Closes the back of a mini excavator's engine bay. 500 a year.

Heights from the counterweight's top, sideways from the centre line:
- Below: the counterweight, which the cover must not rub on.
- In front: the side panels end in a vertical edge, 474 mm high at the top.
- Inside, 408 mm up: the hood's edge, two arcs of 252 mm radius, centred 143 mm to each side and 52 mm ahead of the panels' edge, joined by a straight line across the rear.
- A hot tail pipe, 28 mm in diameter, runs straight back through the cover, 50 mm to the left and 225 mm up. It stays in place when the cover is drawn off rearward.
- The engine's fan blows its hot air out here.
- Four M8 screws hold the cover: two go down through a foot on its lower edge into the counterweight, and two down through the hood's edge into lugs inside the cover. Foot and lugs are separate pieces, welded to the bent sheet.
- Rain, knocks, vibration.

The hood's edge gives the plan: two curves of 255 mm outside radius and a straight between them. In 2 mm sheet that leaves 1 mm to the hood, and the curves stiffen the sheet. DC01 is laser-cut flat, with all its openings, and then bent.

The cover starts 2 mm above the counterweight. Its top edge meets the side panels at 474 mm and rises 8° toward the rear.

Hot air leaves through 34 slots of 110 × 10 mm, about 370 cm² in all. They lie in two columns on the flat middle, clear of the bends. Four places round the tail pipe are left without slots, so that metal remains round its hole. That hole is 50 mm, which gives the 28 mm pipe 11 mm all round: the sheet stays off the hot tube, and the cover draws straight back over it.

The model, in CadQuery:

```python
"""Rear cover. Ends above the counterweight, and draws straight back once its four screws are out.

z is up from the ground, so the counterweight's top is at 570; x is to the left and y to the rear, from the machine's swing axis.
"""

import math
import cadquery as cq

DECK_Z = 397
TAIL = (143, 476)
TAIL_R = 255
SEAM_Y = 528
COVER_FROM = 12
RIM_Z = 1044
RIM_TILT = 8
SKIN_T = 2
WEIGHT_TOP = 570
ENGINE = (-10, 520)
CRANK_H = 133
ENGINE_BASE_T = 45
CRANK_Z = DECK_Z + ENGINE_BASE_T + CRANK_H
SILENCER_PORT = (-30, -140, 220)
EXHAUST_HOLE = 50
TAIL_PIPE_RISE = 88
PIPE_X, PIPE_Z = ENGINE[0] + SILENCER_PORT[0] + 2 + TAIL_PIPE_RISE, CRANK_Z + SILENCER_PORT[2]


def corner(r, angle, side=1):
    """A point on the rounded corner of the tail; side is 1 for +x, -1 for -x."""
    a = math.radians(angle)
    return side * (TAIL[0] + r * math.cos(a)), TAIL[1] + r * math.sin(a)


TAIL_Y = TAIL[1] + TAIL_R
INNER_R = TAIL_R - SKIN_T
MIDWAY = (COVER_FROM + 90) / 2

mouth = (PIPE_X, PIPE_Z)
grille = [(x, 620 + 18 * k) for x in (-68, 68) for k in range(19)]

skin = (
    cq.Workplane("XY", origin=(0, 0, WEIGHT_TOP + 2))
    .moveTo(*corner(TAIL_R, COVER_FROM))
    .threePointArc(corner(TAIL_R, MIDWAY), corner(TAIL_R, 90))
    .lineTo(*corner(TAIL_R, 90, -1))
    .threePointArc(corner(TAIL_R, MIDWAY, -1), corner(TAIL_R, COVER_FROM, -1))
    .lineTo(*corner(INNER_R, COVER_FROM, -1))
    .threePointArc(corner(INNER_R, MIDWAY, -1), corner(INNER_R, 90, -1))
    .lineTo(*corner(INNER_R, 90))
    .threePointArc(corner(INNER_R, MIDWAY), corner(INNER_R, COVER_FROM))
    .close()
    .extrude(RIM_Z)
)

above_rim = (
    cq.Workplane("XY", origin=(0, SEAM_Y, RIM_Z))
    .transformed(rotate=(RIM_TILT, 0, 0))
    .rect(1000, 1000)
    .extrude(1000)
)

# hot air and the tail pipe leave here
openings = (
    cq.Workplane("XZ", origin=(0, TAIL_Y, 0))
    .pushPoints([p for p in grille if math.dist(p, mouth) > 42])
    .slot2D(110, 10)
    .extrude(SKIN_T)
)
exhaust = (
    cq.Workplane("XZ", origin=(0, TAIL_Y, 0))
    .moveTo(*mouth)
    .circle(EXHAUST_HOLE / 2)
    .extrude(SKIN_T)
)

result = skin.cut(above_rim).cut(openings).cut(exhaust)
```
